In a robot's wrist, a mitre gear sits on a Ø17 spindle above a ball bearing. The spacer between them decides how deeply the gear meshes. Heights are measured down from the crossing point of the two gear axes.

- The bearing's inner ring has its upper face at 38 mm. The ring is about 22.7 mm across there, and the outer parts next to it stand still.
- The gear's back belongs at 35.7 mm. Castings and bearings vary, so the fitter must be able to correct this by tenths on each robot.
- A key stands out of the spindle from 35 mm upward. Its keyway in the gear, 6 mm wide, runs out through the gear's back.
- An M6 screw clamps gear, spacer and ring together with about 8 kN. Its washer lies on the gear's upper face, at 16 mm when the gear is in place; the spindle ends just below, at 16.3 mm.
- Greased and sealed. 10 a year.

Correcting by tenths means taking metal off one face, so the part is the simplest thing a fitter can put in a lathe: a plain ring, 2.6 mm long, of free-cutting steel. For module 2 mitre gears, 0.1 mm off its length moves the gear back and adds about 0.05 mm of play between the teeth.

The gear's place calls for 2.3 mm, but a ring made to that length has nothing to spare: from 2.3 mm the fitter can move the gear back, but never nearer the other gear. So it is made 0.3 mm longer, and he faces it to fit on each robot and breaks the edges again. He must not go below 2.1 mm, as at 2.0 mm the screw's washer lands on the spindle's end and the gear is loose.

The Ø17.05 bore slides on the spindle. The outside is Ø22, just inside the bearing's inner ring, so it can't rub on the parts that stand still. The ring ends 0.4 mm short of the key, or 0.7 mm when it is faced to 2.3 mm, and needs no slot.

With its edges chamfered by 0.3 mm it bears on about 115 mm², less about 11 mm² at the gear's keyway. The screw's 8 kN gives 77 MPa there, which this steel takes without setting. It is turned from bar, parted off and faced.

CAD program (OpenSCAD, mm):

```openscad
// Gear sleeve. z = 0 is its lower face, on the bearing's inner ring, 38 mm below the crossing point of the gear axes; z points up.

$fn = 96;

NIP = 0.3;

module tube(bore, d, z0, z1, edge = 0) {
    wall = (d - bore) / 2;
    rotate_extrude()
        translate([bore / 2, z0])
            hull() {
                translate([edge, 0]) square([wall - 2 * edge, z1 - z0]);
                translate([0, edge]) square([wall, z1 - z0 - 2 * edge]);
            }
}

WRIST_BEARING = [17, 35, 10];
DRUM_X = 36;
MITRE_END = DRUM_X - NIP;
WRIST_SHAFT = WRIST_BEARING[0];
WRIST_COLLAR = 22;
NOSE_TOP = -38;
SPARE = 0.3;  // what the sleeve is made longer, so that the gear can also be set nearer its mate

module wrist_sleeve(length) {
    tube(WRIST_SHAFT + 0.05, WRIST_COLLAR, 0, length, 0.3);
}

wrist_sleeve(-MITRE_END - NOSE_TOP + SPARE);  // faced at assembly, to set the mitre gears' backlash
```
